- Adjusts the side play of a carriage on grooved rollers: turning this part moves one roller toward its rod or away, by 0.5 mm either way.
- It sits in a round recess in the carriage, 13 mm across and 8 mm deep. The recess floor has a central 6.5 mm hole.
- The roller's M5 pin comes up through that hole and ends 6.5 mm above the floor. Tightening the pin must lock the setting.
- The fitter turns it by hand from above, with the pin slack.
- A tool plate may cover the recess, so nothing may stand above it.
- Load from the pin: 131 N along it and 227 N sideways.
- Dry room, light dust. 1,600 a year.

The job is a disc with its thread off-centre. The disc is turned from 303 stainless, which cuts freely and needs no plating that would spoil the fit. The offset thread and spanner holes follow on the mill.

The outside is 12.97 mm, so it turns in the 13 mm recess with little play. The height of 8 mm ends flush. The M5 thread lies 0.5 mm off the axis, which gives the asked shift. The pin then reaches 3 mm from the recess's axis, inside the floor hole's 3.25 mm.

The thread runs right through and the pin fills 6.5 mm of it. As the pin tightens, it draws the disc onto the floor and friction holds the setting.

Three 2 mm holes, 4 mm deep, take a pin spanner. On a 4.3 mm radius they keep at least 0.8 mm of metal to the thread.

The model, in CadQuery:

```python
"""Eccentric bush."""

import math
import cadquery as cq

M5 = 5
LEAD_IN = 0.3
SHAFT_PLAY = 0.03
ECCENTRIC_D, THROW, SPANNER_D, SPANNER_R = 13, 0.5, 2, 4.3
ECCENTRIC_H = 8
SPANNER_DEEP = 4
SPANNER_HOLES = [(0, SPANNER_R), (SPANNER_R, 0), (0, -SPANNER_R)]


def drill_point(d):
    """Height of a 118 degree drill's point."""
    return d / 2 / math.tan(math.radians(59))


def blind_hole(d, depth, top=0.0, way=-1):
    """Half section (r, z) of a drilled hole, from its mouth to its point."""
    return [(d / 2, top), (d / 2, top + way * depth), (0, top + way * (depth + drill_point(d)))]


def turned(outline):
    """A half section (r, z) revolved about Z."""
    return cq.Workplane("XZ").polyline(outline).close().revolve(360, (0, 0), (0, 1))


bush = (
    cq.Workplane("XY")
    .circle((ECCENTRIC_D - SHAFT_PLAY) / 2)
    .extrude(ECCENTRIC_H)
    .edges("%CIRCLE")
    .chamfer(LEAD_IN)
    .faces(">Z")
    .workplane(origin=(-THROW, 0, 0))
    .hole(M5)
)

spanner_hole = turned([(0, ECCENTRIC_H), *blind_hole(SPANNER_D, SPANNER_DEEP, ECCENTRIC_H)])
for x, y in SPANNER_HOLES:
    bush = bush.cut(spanner_hole.translate((x, y, 0)))

result = bush
```
